A toy puppy's upright tail is made in two halves that meet on the toy's middle plane, and this is the right one; 100,000 are needed a year. Taking the centre of the rump hole's inner face as datum, the hole is 9.2 mm square with bevelled upper corners, its axis rises 12° to the rear, the rump outside follows a cylinder of 26.3 mm radius centred 23.2 mm ahead and 4.5 mm below, but lies about 0.2 mm inside it at the middle plane and 0.5 mm inside it 5.6 mm to the side, and inside the rump, ahead of the hole, there is room 13.2 mm high, 7.7 mm to this side and 2.1 mm deep, where a screw boss begins. The left half brings two 2 mm pegs, 2.5 mm long, at 13.1 mm behind and 8.5 above, and at 12.6 behind and 18 above; the tail does not move, and must stay on when a child pulls its tip, 30 mm above the hole, with 67 N.

The tail has to be held by its shape, because a child will pull it. I mould it in ABS as a hollow shell with a 1.4 mm wall. Its foot is cut to a plain round, while the rump also curves away sideways, so it sits within about 0.2 mm at the seam and stands off by about 0.6 mm at its sides. I leave that line open, because a foot cut to the rump's own surface would reach about 0.3 mm further forward at its sides than at the seam, and that undercut would catch in a plain mould.

Half of a 9 mm square tube goes through the hole. Being square, it cannot turn. Inside the rump it ends in a flange 13 mm high and 1.9 mm thick, which is trapped there once the body closes and overlaps the hole by about 2 mm above and below. The pull makes 67 × 30 = 2,010 N mm at the stem, or about 25 MPa with both halves bonded, which ABS bears.

Two 1.2 mm ribs carry the stem's line on into the tail, so the load doesn't end at the thin skin. Two drafted sockets take the other half's pegs and line up the seam for gluing. Everything opens toward the seam, so a plain two-part mould makes it.

CAD program (CadQuery, mm):

```python
"""Right tail half, in the whole toy's frame: x forward, y up, z to the toy's right from the middle plane. The brief's datum is TAIL_ROOT, at (-91.2, 47, 0)."""

import math
import cadquery as cq

LIMB_WALL = 1.4
SKIN_DRAFT, DRAFT, NOTCH_DRAFT = 0.03, 1, 3  # slope of the skins at their partings; degrees on bosses and ribs, and in openings
GAP = 0.1  # at seams
TAIL = ((-102, 71.5, 0, 4.5, 7.5, 5.5, -15, 2, 1), (-104.5, 57.5, 0, 5, 14.5, 7.5, 0, 2, 1.5), (-98.5, 47.5, 0, 6.5, 12, 7, 43, 2, 1.5))
PEG, PEG_BOSS = 2, 4
TAIL_ROOT = cq.Location((-91.2, 47, 0), (0, 0, 1), -12)  # inside the rump's wall
TAIL_STEM, TAIL_WALL, TAIL_FLANGE, TAIL_RIB = (9, 2.6, 4.2), 1.9, (13, 15), 1.2  # a square tube, its upper bevels and its length; the flange's height and width
RUMP = ((-68, 42.5), 52.6)  # the round that the tail sits on
TAIL_PEGS = ((-104.3, 55.5), (-103.8, 65))


def level_of(lobes):
    """A measure that is negative inside the blended lobes. Each lobe runs back to the parting, so that a half leaves its mould."""
    ready = [(x, y, z, a, b, c, math.cos(math.radians(turn)), math.sin(math.radians(turn)), n, k) for x, y, z, a, b, c, turn, n, k in lobes]

    def level(px, py, pz):
        total = None
        for x, y, z, a, b, c, cos, sin, n, k in ready:
            across = math.hypot(((px - x) * cos + (py - y) * sin) / a, ((py - y) * cos - (px - x) * sin) / b)
            along = max((pz - z) / c, 0)
            own = ((across ** n + along ** n) ** (1 / n) - 1) * min(a, b)
            if total is None:
                total = own
            else:
                lead = (total - own) / k
                total -= k * (max(lead, 0) + math.log1p(math.exp(-abs(lead))))
        return total + SKIN_DRAFT * pz
    return level


def meet(level, start, way, far):
    """Where a ray leaves the skin: the point."""
    for _ in range(60):
        spot = [s + far * w for s, w in zip(start, way)]
        miss = level(*spot)
        if abs(miss) < 0.002:
            break
        rise = (level(*[s + 0.01 * w for s, w in zip(spot, way)]) - miss) * 100
        far -= max(-1, min(1, miss / max(rise, 0.1)))
    return spot, far


def normal_at(level, spot):
    rise = [level(*[c + 0.2 * (k == m) for m, c in enumerate(spot)]) - level(*[c - 0.2 * (k == m) for m, c in enumerate(spot)]) for k in range(3)]
    return [r / math.hypot(*rise) for r in rise]


def sections(lobes, spine, count):
    """Cross-sections of a half skin, fanned out from a spine in the parting plane; they run on past the parting."""
    level, curve, rows = level_of(lobes), cq.Edge.makeBezier([cq.Vector(*p) for p in spine]), []
    slender = curve.Length() / (curve.Length() + 30)
    for i in range(count[0]):
        u = 2 * i / (count[0] - 1) - 1
        along = (1 + math.sin(u * math.pi / 2)) / 2
        foot, ahead = curve.positionAt(along), curve.tangentAt(along)
        fan, row, far = u * (1 - slender + slender * u ** 4), [], 3
        for j in range(count[1]):
            v = 2 * j / (count[1] - 1) - 1
            flat = (ahead * (fan * math.sqrt(1 - 0.3 * v * v)) + cq.Vector(-ahead.y, ahead.x, 0) * (v * math.sqrt(1 - 0.3 * fan * fan))) * 1.75
            lean = flat.Length or 1e-9
            way = (flat.x * math.sin(lean) / lean, flat.y * math.sin(lean) / lean, math.cos(lean))
            spot, far = meet(level, (foot.x, foot.y, math.cos(lean)), way, far)
            row.append(spot)
        rows.append(row)
    for _ in range(3):  # spread the points evenly, and put them back on the skin
        for _ in range(6):
            rows = list(zip(*[[row[0], *[[(a + b + c) / 3 for a, b, c in zip(*three)] for three in zip(row, row[1:], row[2:])], row[-1]] for row in rows]))
        rows = [[meet(level, spot, normal_at(level, spot), 0)[0] for spot in row] for row in rows]
    return [[(cq.Vector(*spot), cq.Vector(*normal_at(level, spot))) for spot in row] for row in rows]


def skin(rows, wall=0.0):
    """One half of a sculpted body, above the parting plane. With a wall it is the room inside, which reaches a little past that plane."""
    surface = cq.Face.makeSplineApprox(
        [[spot - normal * wall for spot, normal in row] for row in rows],
        tol=0.2 if wall > 0 else 0.05, minDeg=3, maxDeg=3,
    )
    stock = cq.Solid.makeBox(400, 400, 100, cq.Vector(-200, -200, -0.3 * (wall > 0)))
    spot, normal = rows[len(rows) // 2][len(rows[0]) // 2]
    inner = next(s for s in stock.split(surface).Solids() if s.isInside(spot - normal * (wall + 1)))
    return cq.Workplane(obj=inner)


def post(at, d, z0, z1, draft=DRAFT):
    """A round boss or core, d across at z0 and growing toward z1."""
    grow = (z1 - z0) * math.tan(math.radians(draft))
    return cq.Solid.makeCone(d / 2, d / 2 + grow, z1 - z0, cq.Vector(*at, z0), cq.Vector(0, 0, 1))


def block(x0, x1, y0, y1, z0, z1, draft=DRAFT):
    """A block at the tail's root; it grows toward z1, or with a negative draft it narrows."""
    grow = (z1 - z0) * math.tan(math.radians(draft))
    front = (
        cq.Workplane("XZ")
        .polyline([(x0, z0), (x1, z0), (x1 + grow, z1), (x0 - grow, z1)]).close()
        .extrude(100, both=True)
    )
    end = (
        cq.Workplane("YZ")
        .polyline([(y0, z0), (y1, z0), (y1 + grow, z1), (y0 - grow, z1)]).close()
        .extrude(100, both=True)
    )
    return front.intersect(end).val().moved(TAIL_ROOT)


def tail_stem(grow, x0, x1, z0):
    """One half of it, or of its hollow or its opening."""
    half, bevel, lean = TAIL_STEM[0] / 2 + grow, TAIL_STEM[1] + 0.6 * grow, math.tan(math.radians(NOTCH_DRAFT))
    corners = [(lean * z0 - half, z0), (half - lean * z0, z0), (half - lean * (half - bevel), half - bevel), (half - bevel, half), (lean * half - half, half)]
    stem = cq.Workplane("YZ").workplane(offset=x0).polyline(corners).close().extrude(x1 - x0)
    return stem.val().moved(TAIL_ROOT)


(side, _, long), (tall, wide) = TAIL_STEM, TAIL_FLANGE
ribs = (side + TAIL_RIB) / 2 - TAIL_WALL + GAP
rows = sections(TAIL, ((-101.5, 74), (-108, 56), (-96, 45)), (51, 25))

room = skin(rows, LIMB_WALL).cut(post(RUMP[0], RUMP[1] + 2 * LIMB_WALL, -1, 12))
for at in TAIL_PEGS:
    room = room.cut(post(at, PEG_BOSS + GAP, 0, 12))
for y, reach in ((-ribs, 18), (ribs, 13.5)):
    room = room.cut(block(-reach, 0, y - TAIL_RIB / 2, y + TAIL_RIB / 2, 0, 12))

half = (
    skin(rows)
    .cut(post(*RUMP, -1, 12))
    .cut(room)
    .union(tail_stem(0, -long, 0.5, 0))
    .union(block(GAP, GAP + TAIL_WALL, -tall / 2, tall / 2, 0, wide / 2, -DRAFT))
    .cut(tail_stem(-TAIL_WALL, -2 * long, GAP, -1))
)
for at in TAIL_PEGS:
    half = half.cut(post(at, PEG + 0.15, 0, 4.5, -DRAFT))

result = half
```
